- Job: inside the pedestal of a souvenir coin press, catch each finished medal and bring it to the mouth where the visitor takes it.
- Datum: centre of the mouth, on the inner face of the 2 mm steel front panel.
- Mouth: 66 mm wide, 36 mm high.
- Medal: oval, 34 × 21 × 0.9 mm, 3.9 g, arriving at about 1.5 m/s.
- Chute that delivers it: 62 mm wide. The middle of its lower end is 26 mm left of the datum, 38 mm behind and 38 mm above. It falls at 40 degrees, heading right and 25 degrees toward the front. Its rearmost corner is 66 mm behind the panel.
- Room: the pedestal's side wall is 80 mm to the right.
- Dry, indoors; fingers touch it.
- 60 a year.

The medal arrives from the left with some speed and must end at the front. A channel that slopes down to the front panel does both without moving parts.

It is 1.5 mm DC01 steel, laser-cut, folded, welded to the panel and powder-coated with it. The slope is 30 degrees: its tangent of 0.58 is well above a friction of about 0.3, so medals don't stick. The floor is 100 mm long and covers 87 mm from front to back, past the chute's rear corner at 66 mm. Inside, the channel is 83 mm wide, more than the mouth.

The walls differ. The left one is only 12 mm high, so that the chute can come in above it. The right one is 60 mm high and stops medals that bounce on. The walls' front ends are cut back by 30 degrees, so that they stand flat against the upright panel for welding.

The model, in CadQuery:

```python
"""Cup tray, drawn with its floor level.

The origin is the middle of the floor's front edge, on the underside; +y runs to the rear.
In place the rear is tilted up by 30 degrees, and the origin lies 1.5 mm behind the brief's datum and 31.6 mm below it.
"""

from math import radians, tan
import cadquery as cq

THIN = 1.5
TRAY_W = 86
TRAY_L = 100
TRAY_WALLS = (12, 60)
TRAY_SLOPE = 30

w = TRAY_W
length = TRAY_L
walls = TRAY_WALLS
t = THIN
lean = TRAY_SLOPE

x = w / 2 - 2 * t

# Bent sheet section, with the low wall at -x and the high wall at +x
tray = (
    cq.Workplane("XZ")
    .moveTo(-w / 2, walls[0])
    .lineTo(-w / 2, 2 * t)
    .tangentArcPoint((2 * t, -2 * t))
    .lineTo(x, 0)
    .tangentArcPoint((2 * t, 2 * t))
    .lineTo(w / 2, walls[1])
    .lineTo(w / 2 - t, walls[1])
    .lineTo(w / 2 - t, 2 * t)
    .tangentArcPoint((-t, -t))
    .lineTo(-x, t)
    .tangentArcPoint((-t, t))
    .lineTo(-w / 2 + t, walls[0])
    .close()
    .extrude(-length)
)

# Sloping front ends of the walls
slope = (
    cq.Workplane("YZ")
    .polyline([(0, 2 * t), ((max(walls) - 2 * t) * tan(radians(lean)), max(walls)), (0, max(walls))])
    .close()
    .extrude(w, both=True)
)

result = tray.cut(slope)
```
